Once four terminals are home in a connector nose, this slide enters from one side, stands behind them and proves that each is in place. Measured back from the nose's front and up from the tab row, the terminals end 9.1 mm back at 1.8 mm pitch, with 0.75 mm walls between; each body's top is 0.85 mm up, and a ridge on it reaches 1.15 mm. The nose offers a passage 1.5 mm wide above them, a half-round one below, and a wall 7.7 mm back with two notches 0.55 mm deep and 2.7 mm apart, the first square-ended; the slide must leave either notch at 10 to 30 N, resist 40 N against a terminal that is not home, let a pin push it back from the far side, and work from -40 to 125 °C, on 2,000,000 connectors a year.

A small spring and a stiff comb in one piece suit injection moulding, in PBT with 30% glass: it takes up little water, so the fit in the passages stays. Gating at the head lays the fibres along the legs.

The notches set 2.7 mm of travel, one and a half pitches, so teeth that stand clear of the terminals' paths when open stand behind the terminals when closed. Each tooth is 0.55 mm wide at its tip, narrower than the wall, and widens to 0.825 mm where it meets the ridge. With 1.3 mm of depth, 40 N gives 37 MPa of shear.

The detent finger tapers from 1.05 to 0.8 mm, with a rounded slit at its root. Its tooth is 0.3 mm high, ramped at 45 degrees to close and square behind, so the first notch stops it from falling out; with the slide pushed back by its 0.1 mm of play, the two still overlap by 0.15 mm. A 0.55 mm tooth would overstrain the finger: even with the slide pushed back, it would bend it 0.4 mm, 4 mm from its root, which strains it by up to 1.5 × 1.05 × 0.4 / 4² = 3.9%, and this PBT breaks at about 2.5%. The 0.3 mm tooth bends the finger 0.15 mm and strains it by 1.5%. Taken as 1 mm thick, the finger then presses with 9500 × 1.25 × 1³ × 0.15 / (4 × 4³) = 7 N. At a friction of 0.25, on the ramp and on the passage's back, that would give only 9 N over a 32 degree ramp out of the first notch, and 30 N over a 62 degree one out of the second. So the tooth's ramp is 45 degrees, and the nose's designer is asked for 45 degree ramps out of both notches, for 13 N either way, and for notches 0.3 mm deep: in 0.55 mm ones the open slide could drift 0.3 mm, and its teeth clear the terminals' paths by only 0.1 mm. These forces need a test, as they follow friction; it must show 10 to 30 N at both notches. The upper leg runs on to the far side, where the pin meets it.

The model, in CadQuery:

```python
"""Secondary lock. Head, toothed leg, guide leg, and a tapered detent finger on a solid root."""

from math import radians, sqrt, tan
import cadquery as cq

WAYS, PITCH = 4, 1.8
PLAY = 0.1
EDGE = 0.2
DETENT_W = 0.3  # the crest of a detent tooth; a detent is (height, closing ramp, opening ramp)
NOSE = (10.6, 5.9, 1.7)
NOSE_W = 8.4
CAVITY_W = 1.05
KEY_Y, KEY_Z = -0.25, 0.85  # a step beside the terminal's top ridge refuses a turned terminal
HEAD_X, HEAD_H, HEAD_NOTCH = (-10.45, -8.55), 5.3, (0.35, 0.4, 1.4)
LEG_X, LEG_Z, TOOTH_W, TOOTH_Z = (-10.45, -9.15), (1.2, 2.45), 0.55, 0.6
SPUR_W = CAVITY_W / 2 + KEY_Y  # each tooth is stepped like the cavity, to bear 40 N against a terminal that isn't home
LEG_TIP_Y, LEG_TIP_Z = (-0.8, 5), 2.05  # runs under the roof; the 5.25 long release pin pushes it
FINGER_X, FINGER_Y, FINGER_TIP = (-8.8, -7.75), (-5.1, -3.7), 0.8
DETENT = (0.3, 45, 45)  # a higher tooth overstrains the finger; the nose's notches need the same depth and ramps
DETENT_Y = 0.3
PIN_X, PIN_Z, PIN_R, PIN_FLAT, PIN_END = -9.45, -1.95, 0.65, -2.05, 2.5
ROW = [(i - (WAYS - 1) / 2) * PITCH for i in range(WAYS)]


def outline(points):
    """A polygon; a point's third number is its radius."""
    corners = [p[:2] for p in points]
    sketch = cq.Sketch().polygon(corners + corners[:1])
    for u, v, radius in (p for p in points if len(p) == 3):
        sketch = sketch.reset().vertices(cq.selectors.NearestToPointSelector((u, v, 0))).fillet(radius)
    return sketch.reset()


def tooth(detent, face, at):
    """A detent tooth on a face, as (out, along) points: square behind, ramped the way its slide closes."""
    high, closing, _ = detent
    return [(face, at), (face + high, at, PLAY / 2), (face + high, at + DETENT_W), (face, at + DETENT_W + high / tan(radians(closing)))]


seat, face, (rear, front), (butt, root), (low, top), (step, end) = -NOSE_W / 2, -NOSE[0] / 2, FINGER_X, FINGER_Y, LEG_Z, LEG_TIP_Y
slit, catch = (rear - LEG_X[1]) / 2.1, tooth(DETENT, front, DETENT_Y)
finger = [(LEG_X[0] + EDGE, butt), (HEAD_X[1], butt), (front, seat), *catch, (front - FINGER_TIP, catch[-1][1]), (rear, root, slit),
          (LEG_X[1], root, slit), (LEG_X[1], step), (LEG_X[0] + EDGE, step)]
leg = [(seat, low), (end, low, EDGE), (end, LEG_TIP_Z, EDGE), (step + 2 * EDGE, LEG_TIP_Z), (step, top), (seat, top)]

spring = cq.Workplane("XY", origin=(0, 0, low)).placeSketch(outline(finger)).extrude(top - low)
lead = (
    cq.Workplane("YZ", origin=(LEG_X[0], 0, 0))
    .polyline([(butt, top - 2 * EDGE), (seat, top), (butt, top)])
    .close()
    .extrude(-LEG_X[0])
)
spring = spring.cut(lead)  # bevels the top of the root's outer end

back, flank, spur = -TOOTH_W / 2, TOOTH_W / 2, TOOTH_W / 2 + SPUR_W
stop = (
    cq.Workplane("YZ", origin=(LEG_X[0], 0, 0))
    .placeSketch(outline([
        (back - EDGE, LEG_TIP_Z), (back - EDGE, low), (back, low, PLAY), (back, TOOTH_Z), (flank, TOOTH_Z), (flank, KEY_Z, PLAY),
        (spur, KEY_Z), (spur, low, PLAY), (spur + EDGE, low), (spur + EDGE, LEG_TIP_Z),
    ]))
    .extrude(LEG_X[1] - LEG_X[0])
    .faces("<X").edges().chamfer(PLAY)  # leads the terminals past
)

head = (
    cq.Workplane("XY", origin=(HEAD_X[0], 0, 0))
    .box(HEAD_X[1] - HEAD_X[0], NOSE[0], NOSE[1], centered=(False, True, True))
    .edges("|X").fillet(NOSE[2])
    .faces("<X or >X").edges().fillet(EDGE)
    .intersect(
        cq.Workplane("XY", origin=(HEAD_X[0], face, 0))
        .box(HEAD_X[1] - HEAD_X[0], seat - face, HEAD_H, centered=(False, False, True))
    )
    .cut(
        cq.Workplane("XY", origin=(HEAD_X[1] - HEAD_NOTCH[0], seat - HEAD_NOTCH[1], 0))
        .box(*HEAD_NOTCH, centered=(False, False, True))
    )
)

# The half-round guide leg
half_flat = sqrt(PIN_R**2 - (PIN_FLAT - PIN_Z) ** 2)
guide = (
    cq.Workplane("XZ", origin=(0, PIN_END, 0))
    .moveTo(PIN_X - half_flat, PIN_FLAT)
    .threePointArc((PIN_X, PIN_Z + PIN_R), (PIN_X + half_flat, PIN_FLAT))
    .close()
    .extrude(PIN_END - seat)
    .faces(">Y").edges().chamfer(EDGE)
)

lock = (
    head
    .union(cq.Workplane("YZ", origin=(LEG_X[0], 0, 0)).placeSketch(outline(leg)).extrude(LEG_X[1] - LEG_X[0]))
    .union(spring)
    .union(guide)
)
for y in ROW:
    lock = lock.union(stop.translate((0, y, 0)))

result = lock
```
